A stereo depth camera, 120 mm wide, 29 high and 26 deep with fully rounded ends and back edges rounded to 3 mm, must sit firmly on a robot's front deck, since any shift spoils its measurements. Take the centre of its back face as origin. The camera has M4 threads in its back at x ±47.5 and a plug, 12 x 7 mm, that stands 10 mm out of the back at x 31. Its underside lies 13.5 mm above the deck. The deck has M4 clearance holes at x ±32, 13 mm forward of the camera's back, and round feet 12 mm across make up whatever height is left there. A dome begins 8 mm behind the back face, and nothing may show in front of the camera. It weighs 0.11 kg; drips and vibration are usual. Ten brackets a year.

The camera's threads are in its back and the deck is below, so the bracket is an angle: a shelf under the camera and an upright behind it. One bend in laser-cut 5052 aluminium, 2.28 mm thick, leaves 5.7 mm to the dome.

The shelf is 86 mm wide because the camera's underside is flat for only 91 mm between its rounded ends. It stops 2 mm behind the camera's front, out of view. The screws lie further out than that, so the upright has two rounded ears, 14 mm high, which stay hidden behind the camera's ends.

Two 4 mm holes in the shelf take pressed-in M4 studs that point down through feet and deck. The camera covers the shelf, so the nuts have to go on from below. A 15 x 10 mm window gives the plug 1.5 mm all round.

The model, in CadQuery:

```python
"""Camera bracket. Shelf under the depth camera and back behind it; y from the camera's back, z from the shelf's underside."""

import cadquery as cq

MEDIUM, MEDIUM_R = 2.28, 2.5
CLEAR = {2: 2.4, 2.5: 2.9, 3: 3.4, 4: 4.5, 5: 5.5, 6: 6.6, 8: 9}  # clearance holes
END = 240  # half the length of the robot's chassis; the camera's front is flush with its front end
DEPTH = (120, 26, 29)
DEPTH_Z = 299
DEPTH_SCREWS = 95  # two M4 in its back, as on the RealSense D455
DEPTH_PLUG_X, DEPTH_PLUG = 31, (12, 7, 10)  # its angled USB plug
BRACKET_W, BRACKET_H, BRACKET_EAR, STUD_X, STUD_Y = 86, 27, 14, 32, -END + 13
SHELF_Z = DEPTH_Z - DEPTH[2] / 2 - MEDIUM

STUDS = [(side * STUD_X, STUD_Y) for side in (1, -1)]

front, axis = 2 - DEPTH[1], DEPTH_Z - SHELF_Z

bracket = (
    cq.Workplane("YZ")
    .polyline([
        (front, 0), (MEDIUM, 0), (MEDIUM, BRACKET_H),
        (0, BRACKET_H), (0, MEDIUM), (front, MEDIUM),
    ])
    .close()
    .extrude(BRACKET_W / 2, both=True)
    .edges(cq.selectors.NearestToPointSelector((0, 0, MEDIUM)))
    .fillet(MEDIUM_R)
    .edges(cq.selectors.NearestToPointSelector((0, MEDIUM, 0)))
    .fillet(MEDIUM_R + MEDIUM)
    .edges("|Z and <Y")
    .fillet(3)
    .edges("|Y and >Z")
    .fillet(5)
)

studs = (
    cq.Workplane("XY")
    .pushPoints([(x, y + END - DEPTH[1]) for x, y in STUDS])
    .circle(4 / 2)
    .extrude(MEDIUM)
)
ears = (
    cq.Workplane("XZ")
    .center(0, axis)
    .slot2D(DEPTH_SCREWS + BRACKET_EAR, BRACKET_EAR)
    .extrude(-MEDIUM)
)
screws = (
    cq.Workplane("XZ")
    .pushPoints([(i * DEPTH_SCREWS / 2, axis) for i in (-1, 1)])
    .circle(CLEAR[4] / 2)
    .extrude(-MEDIUM)
)
plug = (
    cq.Workplane("XZ")
    .center(DEPTH_PLUG_X, axis)
    .rect(DEPTH_PLUG[0] + 3, DEPTH_PLUG[1] + 3)
    .extrude(-MEDIUM)
    .edges("|Y")
    .fillet(2)
)

result = bracket.cut(studs).union(ears).cut(screws).cut(plug)
```
